- One of two straps that carry a 3.5 kg stage light. Spread apart they stand it on the floor; closed together they hang it from a clamp.
- Datum: the pivot axis, level, with x from the light's middle.
- An M8 stud passes each leg on the axis. Rubber washers, 27 mm across, bear on the legs' inner faces at x = ±106.
- The other strap swings outside this one on the same studs, past 1 mm washers. Its inside lies 181 mm below the axis in the middle and 175 mm near the legs. It touches the floor only in its middle.
- The head sweeps a radius of 154 mm about the axis.
- An M10 clamp bolt passes the middle of both straps.
- Load: the whole light, 34 N; riggers ask for ten times that.
- Leg thickness adds to a width that is limited.
- Indoors; 20,000 a year.

The strap has to fit between a head that sweeps 154 mm and an outer strap at 175 mm. Its ends stand 172 mm below the axis. Their edges swing at 172.5 mm, so the two straps pass each other.

The middle is raised 7 mm. The strap therefore rests on two feet, 64 to 100 mm from the centre, and with the other strap's single contact the light stands on three places. The raised part still clears the head by 9 mm.

Closed together, the straps lie 16 mm apart at the clamp bolt. Drawing them together takes over 200 N and bends both for good, so a steel spacer, 16 mm long and 20 mm across, is packed with the light and goes on the bolt between them. The bolt's head, 6.4 mm high, goes on the light's side; a nut with the bolt's end through it takes more than the 9 mm there.

It is S700MC strip, 25 × 2 mm, pierced and bent in a progressive die, then powder coated. Every bend has a 6 mm inside radius, three times the thickness, which S700MC takes cold. The holes are 8.6 mm for the studs and 11 mm for the clamp bolt, and the leg ends are round.

The tenfold load sets the steel. At the clamp hole 14 × 2 mm of strip is left, which yields at 6.5 N·m in S700MC, and each newton on a strap bends it there by about 37 N·mm. One strap therefore yields at about 177 N and the two together at about 353 N, against 340 N. In S355 the pair would yield at about 180 N, and it would do little better with only one strap in S700MC, since they share the load. The other strap's designer is therefore asked for S700MC too, at the same 2 mm. The thin strip saves weight and width, so a safety wire must bypass it.

The part in CadQuery (millimetres):

```python
"""Inner yoke."""

import math
import cadquery as cq


def tan(degrees):
    return math.tan(math.radians(degrees))


STUD_HOLE = 8.6
STRAP_W, STRAP_T, STRAP_END, STRAP_BEND_R = 25, 2, 19, 6  # S700MC strip
CLAMP_HOLE = 11  # M10 hanging clamp
INNER_X = 106
YOKE_GAP = 1
OUTER_X = INNER_X + STRAP_T + YOKE_GAP
KNOB_X = OUTER_X + STRAP_T
INNER_DROP, STEP_HALF, STEP_H, STEP_ANGLE = 172, 41, 7, 18


def yoke(outline, drop):
    """A strap along the inside of an outline, with round ends, pivot holes and the clamp hole."""
    strap = outline.faces("|Y").shell(-STRAP_T)
    side = (
        cq.Workplane("YZ", origin=(-KNOB_X - 1, 0, 0))
        .moveTo(-STRAP_W / 2, -2 * drop)
        .lineTo(STRAP_W / 2, -2 * drop)
        .lineTo(STRAP_W / 2, STRAP_END - STRAP_W / 2)
        .threePointArc((0, STRAP_END), (-STRAP_W / 2, STRAP_END - STRAP_W / 2))
        .close()
        .moveTo(0, 0)
        .circle(STUD_HOLE / 2)
        .extrude(2 * (KNOB_X + 1))
    )
    clamp_hole = cq.Workplane("XY").circle(CLAMP_HOLE / 2).extrude(-2 * drop)
    return strap.intersect(side).cut(clamp_hole)


half = [
    (STEP_HALF, STEP_H - INNER_DROP),
    (STEP_HALF + STEP_H / tan(STEP_ANGLE), -INNER_DROP),
    (INNER_X + STRAP_T, -INNER_DROP),
    (INNER_X + STRAP_T, INNER_DROP),
]
outline = (
    cq.Workplane("XZ")
    .polyline([*half, *((-x, z) for x, z in half[::-1])])
    .close()
    .extrude(STRAP_W / 2, both=True)
    .edges("|Y")
    .filter(lambda e: abs(e.Center().z - (STEP_H - INNER_DROP)) < 0.01)
    .fillet(STRAP_BEND_R)
    .edges("|Y and <Z")
    .fillet(STRAP_BEND_R + STRAP_T)
)

result = yoke(outline, INNER_DROP)
```
